Please hang a gear motor on the leg of a small frame. We need one.

Datum is the middle of the gearbox's face, with x up along the leg and y toward the leg's front. The gearbox is 37 mm in diameter. It has six M3 threads on a 31 mm circle, one of them in line with the shaft, and screws may enter 3 mm at most. A boss 12 mm across and 6 mm high stands round the shaft at x -4.95, y -4.95. A paddle turns 12 mm in front of the face.

The leg is a 10 x 10 mm bar with T-slots for M3 in each face. Its axis is at y 24, and its middle plane lies 15.5 mm behind the gearbox's face. The motor weighs 165 g and can stall at 0.5 N m. It must come off with hand tools.

The gearbox passes only 24 - 5 - 18.5 = 0.5 mm behind the leg, so nothing fits between them. The bracket goes round instead: a face on the gearbox, and two tabs bent back over the front of the leg.

The tabs are 10 mm wide and 28 mm apart, each bolted into the leg's slot. A stall puts 0.5 / 0.028 = 18 N on each one. The bending is greatest 15.5 mm back, at the bolt, where the 3.4 mm hole leaves 6.6 x 2 mm of the tab. There it comes to 18 x 15.5 / (6.6 x 2² / 6) = 63 MPa, comfortable for stainless 304.

Sheet thickness also suits the screws. An M3 x 5 through 2 mm and a 0.5 mm washer enters 2.5 mm, inside the limit. Three screws are enough, and the boss gets a 12.6 mm hole.

The blank is laser-cut, and both tabs are bent in one stroke on a 2 mm inside radius, so they line up. Each tab has a second hole, and the face two small ones, all unused.

The model, in FreeCAD:

```python
"""Motor bracket."""

import math

import FreeCAD as App
import Part
from FreeCAD import Vector

BAR = 10
FRAME_X = 9  # the frame's middle, on the same scale as MOTOR_X
CROSS_L = 60
STRAP = 9.5
PITCH = 10
HOLE = 3.4
CORNER_R = 1.5
THICK_SHEET, BEND_R = 2, 2  # the sheet, and the inside radius of its bends
LEG_X = (CROSS_L + BAR) / 2
MOTOR_X = -10.5
MOTOR_BEHIND = 24
MOTOR_CLOCK = -135
MOTOR_RING = 31
SHAFT_OFF = 7
MOTOR_SCREWS = (-60, 60, 120)
TAB_PITCH, TAB_W, BOSS_HOLE, SPARE_HOLE, SPARE_HOLES = 28, 10, 12.6, 2.5, (4, 12)
SIDES = (1, -1)
ACROSS = Vector(1, 0, 0)
REARWARD = Vector(0, 1, 0)


def polar(radius, angle):
    return Vector(radius * math.cos(math.radians(angle)), radius * math.sin(math.radians(angle)), 0)


TAB_Y = MOTOR_BEHIND + BAR / 2  # from the motor's middle to the leg's front face
TAB_BOLT = MOTOR_X - (FRAME_X - LEG_X)  # from the motor's face to the leg's middle
TAB_L = TAB_BOLT + PITCH + STRAP / 2
MOTOR_HOLES = [polar(MOTOR_RING / 2, MOTOR_CLOCK + turn) for turn in MOTOR_SCREWS]


def motor_face():
    """The bracket's face up to where its tabs bend: x along the leg, y toward its front, from the motor's middle."""
    r, notch_r = (TAB_PITCH + TAB_W) / 2, (TAB_PITCH - TAB_W) / 2
    end = TAB_Y - BEND_R
    outline = Part.Wire([
        Part.Arc(Vector(-r, 0, 0), Vector(0, -r, 0), Vector(r, 0, 0)).toShape(),
        Part.makeLine(Vector(r, 0, 0), Vector(r, end, 0)),
        Part.makeLine(Vector(r, end, 0), Vector(notch_r, end, 0)),
        Part.makeLine(Vector(notch_r, end, 0), Vector(notch_r, 0, 0)),
        Part.Arc(Vector(notch_r, 0, 0), Vector(0, -notch_r, 0), Vector(-notch_r, 0, 0)).toShape(),
        Part.makeLine(Vector(-notch_r, 0, 0), Vector(-notch_r, end, 0)),
        Part.makeLine(Vector(-notch_r, end, 0), Vector(-r, end, 0)),
        Part.makeLine(Vector(-r, end, 0), Vector(-r, 0, 0)),
    ])
    face = Part.Face(outline).extrude(Vector(0, 0, THICK_SHEET))
    holes = [Part.makeCylinder(BOSS_HOLE / 2, THICK_SHEET + 2, polar(SHAFT_OFF, MOTOR_CLOCK) - Vector(0, 0, 1))]
    for spot in MOTOR_HOLES:
        holes.append(Part.makeCylinder(HOLE / 2, THICK_SHEET + 2, spot - Vector(0, 0, 1)))
    for y in SPARE_HOLES:
        holes.append(Part.makeCylinder(SPARE_HOLE / 2, THICK_SHEET + 2, Vector(TAB_PITCH / 2, y, -1)))
    return face.cut(holes)


def bend(x):
    """The quarter turn from the face down to the tab whose middle is at x."""
    outer = BEND_R + THICK_SHEET
    middle = Vector(x - TAB_W / 2, TAB_Y - BEND_R, -BEND_R)
    up, back = Vector(0, 0, 1), REARWARD
    slant = (up + back) * math.sqrt(0.5)
    profile = Part.Wire([
        Part.Arc(middle + up * outer, middle + slant * outer, middle + back * outer).toShape(),
        Part.makeLine(middle + back * outer, middle + back * BEND_R),
        Part.Arc(middle + back * BEND_R, middle + slant * BEND_R, middle + up * BEND_R).toShape(),
        Part.makeLine(middle + up * BEND_R, middle + up * outer),
    ])
    return Part.Face(profile).extrude(ACROSS * TAB_W)


def tab(x):
    """The tab whose middle is at x: it runs down from the bend to its end."""
    plate = Part.makeBox(TAB_W, THICK_SHEET, TAB_L - BEND_R, Vector(x - TAB_W / 2, TAB_Y, -TAB_L))
    corners = [
        e for e in plate.Edges
        if abs(e.CenterOfMass.z + TAB_L) < 1e-4 and abs(e.CenterOfMass.y - TAB_Y - THICK_SHEET / 2) < 1e-4
    ]
    plate = plate.makeFillet(CORNER_R, corners)
    holes = [
        Part.makeCylinder(HOLE / 2, THICK_SHEET + 2, Vector(x, TAB_Y - 1, -z), REARWARD)
        for z in (TAB_BOLT, TAB_BOLT + PITCH)
    ]
    return plate.cut(holes)


pieces = []
for side in SIDES:
    pieces += [bend(side * TAB_PITCH / 2), tab(side * TAB_PITCH / 2)]
bracket = motor_face().multiFuse(pieces).removeSplitter()

result = bracket
Part.show(result)
```
